The vertical thruster of an underwater drone opens through the belly. We need a removable guard over that mouth to keep stones off the propeller while water passes freely both ways.

Datum: the belly's skin at the thruster's axis; depths go inward.
- Shell: a rebate 83.1 across and 1.2 deep, then a through hole of 77.2. The guard must hold this edge down on the hull.
- Hull: its surface lies 2.4 deep, with a tunnel 59.9 across.
- Propeller: 57 across; the crown of its hub turns 4.1 deep, and its blades begin 12 deep.
- Hull threads: three for M3 countersunk screws, on a radius of 34.6 at 30°, 150° and 270°. 270° points aft. Their outer ends lean 2.7° forward from the belly's normal.

Worst load: the whole drone, 36 N, set down with a stone under the guard's middle. Sun, sand and salt water. 5,000 a year.

Water must pass, so the mouth is about 54 mm across, and only three spokes, a disc and a thin ring stand in it. The spokes point at the three screws and lead a blow straight to them. ASA bears sun and salt, and one moulding gives spokes, disc, ring, flange and countersinks.

The 82.8 mm flange is 1.2 mm thick and fills the rebate flush. Inside it a 77 mm spigot reaches 2.4 mm deep, down to the hull, so the screws trap the shell's edge between flange and hull.

The spokes are about 7 mm wide and 3.2 mm deep, which leaves 0.9 mm to the turning hub. The bend is the weak spot: with 12 N on each bare 27 mm spoke, 2,000 MPa and 17 mm⁴ it would be 12 x 27³/(12 x 2,000 x 17) = 0.58 mm if the rim holds the spokes stiffly, and up to four times that, 2.3 mm, if the rim yields. So under the worst load spokes alone could touch the hub.

The outer edges are rounded by 1.5 mm for the flow. The countersinks lean with the threads.

Between bare spokes a finger could pass, and a 15 mm stone would slip past the hub too, with the blades only 12 mm in. So the guard has a disc 27 mm across and 3.2 mm deep in the middle, and a ring from 39 to 42 mm across and 6 mm deep. They leave gaps of 6 mm, which stop larger stones and keep a grown finger short of the blades. The disc lies over the hub and halves the spokes' free length, which cuts their own bend to an eighth, 0.3 mm at most. The disc itself bows by about 0.1 mm, so 0.5 mm is left to the hub. The moment in each spoke is 12 x 13.5/2 = 81 N mm, or twice that if the rim yields. On a section of about 10 mm³ that is 8 to 16 MPa, well within ASA's strength.

The ring is sunk 0.5 mm, so that flat ground bears on the disc and the spokes. It is deeper because a stone can lie under it too: with 36 N midway between two spokes, 42 mm apart along the ring, the moment is about 36 x 42/8 = 189 N mm. On its 9 mm³ that is 21 MPa; only 3.2 mm deep, it would see 74 MPa and break. It passes outside the hub, ends 5.5 mm short of the blades and takes about an eighth of the water's way past the hub.

The part in build123d (millimetres):

```python
"""Guard. Its outer face lies on z = 0, inward is -z, and the nose lies toward +y."""

import math
from build123d import *

WALL = 2
DECK, TAPER = 25.2, 2.7  # the drone lies belly up here: the belly's height over its mid-plane at y = 0, and the angle at which it rises toward the nose
TUNNEL_Y, MOUTH_R, MOUTH_EDGE_R, SPOKE_W, SPOKE_ANGLES = 189, 27, 1.5, 7, (30, 150, 270)
GUARD_R, GUARD_SPIGOT_R, GUARD_FLANGE, GUARD_SCREW_R = 41.5, 38.6, 1.2, 34.6  # spigot and flange
GUARD_SPOKE = 3.2
GUARD_DISC_R, GUARD_RING, GUARD_RING_DEPTHS = 13.5, (19.5, 21), (0.5, 6.5)  # disc over the hub; the ring's radii, and where it starts and ends under the skin
HULL_GAP = 0.4
BORE_R = 29.2
DOWN = (Align.CENTER, Align.CENTER, Align.MAX)


def tan(angle):
    return math.tan(math.radians(angle))


def polar(radius, angle):
    return radius * math.cos(math.radians(angle)), radius * math.sin(math.radians(angle))


def deck_height(y):
    return DECK + y * tan(TAPER)


def sloped(height, y=0.0, way=1):
    """A plane that rises (way 1) or falls (-1) toward the nose, facing up."""
    return Plane((0, y, height), x_dir=(1, 0, 0), z_dir=(0, -way * tan(TAPER), 1))


DECK_PLANE = sloped(deck_height(TUNNEL_Y), TUNNEL_Y)
GUARD_SCREWS = [polar(GUARD_SCREW_R, angle) for angle in SPOKE_ANGLES]


def outline(points, plane=Plane.XZ):
    """A closed polygon; on the default plane it is a half section (radius, z) for revolving."""
    with BuildSketch(plane) as sketch:
        with BuildLine():
            Polyline(*points, close=True)
        make_face()
    return sketch.sketch


def spoked_mouth(plane, shrink=0.0):
    """The three openings between the spokes, outside the disc."""
    with BuildSketch(plane) as mouth:
        Circle(MOUTH_R - shrink)
        Circle(GUARD_DISC_R + shrink, mode=Mode.SUBTRACT)
        for angle in SPOKE_ANGLES:
            Rectangle(2 * MOUTH_R, SPOKE_W + 2 * shrink, rotation=angle, align=(Align.MIN, Align.CENTER), mode=Mode.SUBTRACT)
        fillet(mouth.vertices(), 1)
    return mouth.sketch


def mouth_edges(part, plane):
    """Where the three openings meet the skin."""
    return [edge for edge in part.edges().filter_by(plane) if abs(plane.to_local_coords(edge.center()).Z) < 0.01 and (edge @ 0.5 - plane.origin).length < MOUTH_R + 1]


def guard_screw_seat(x, y):
    """Top of a guard screw, with the drone belly up and z counted from its mid-plane; the screw stands upright in the sloping belly."""
    return Pos(x, TUNNEL_Y + y, deck_height(TUNNEL_Y + y) - 0.2)


def countersink():
    """For an ISO 7046 M3 head."""
    with BuildPart() as sink:
        revolve(outline([(0, 1), (2.95, 1), (2.8, -0.35), (1.7, -1.45), (1.6, -4), (0, -4)]), axis=Axis.Z)
    return sink.part


thick = WALL + HULL_GAP
with BuildPart() as guard:
    Cone(GUARD_R - 0.1, GUARD_R - 0.15, GUARD_FLANGE, align=DOWN)
    Cone(GUARD_SPIGOT_R - 0.25, GUARD_SPIGOT_R - 0.1, thick, align=DOWN)
    # The spokes are deeper than the plate, and reach into the tunnel
    Cone(BORE_R, BORE_R + 0.3, GUARD_SPOKE, align=DOWN)
    extrude(spoked_mouth(Plane.XY.offset(0.1), -0.4), amount=-GUARD_SPOKE - 0.2, taper=11, mode=Mode.SUBTRACT)
    fillet(mouth_edges(guard, Plane.XY), MOUTH_EDGE_R)
    # The ring halves the gap round the disc; it is widest where the mould parts, at the spokes' inner face
    (inner, outer), (start, end), parting = GUARD_RING, GUARD_RING_DEPTHS, GUARD_SPOKE + 0.1
    revolve(outline([(inner, -start), (outer, -start), (outer + 0.05, -parting), (outer, -end), (inner, -end), (inner - 0.05, -parting)]), axis=Axis.Z)
    add([countersink().moved(DECK_PLANE.location.inverse() * guard_screw_seat(x, y)) for x, y in GUARD_SCREWS], mode=Mode.SUBTRACT)

result = guard.part
```
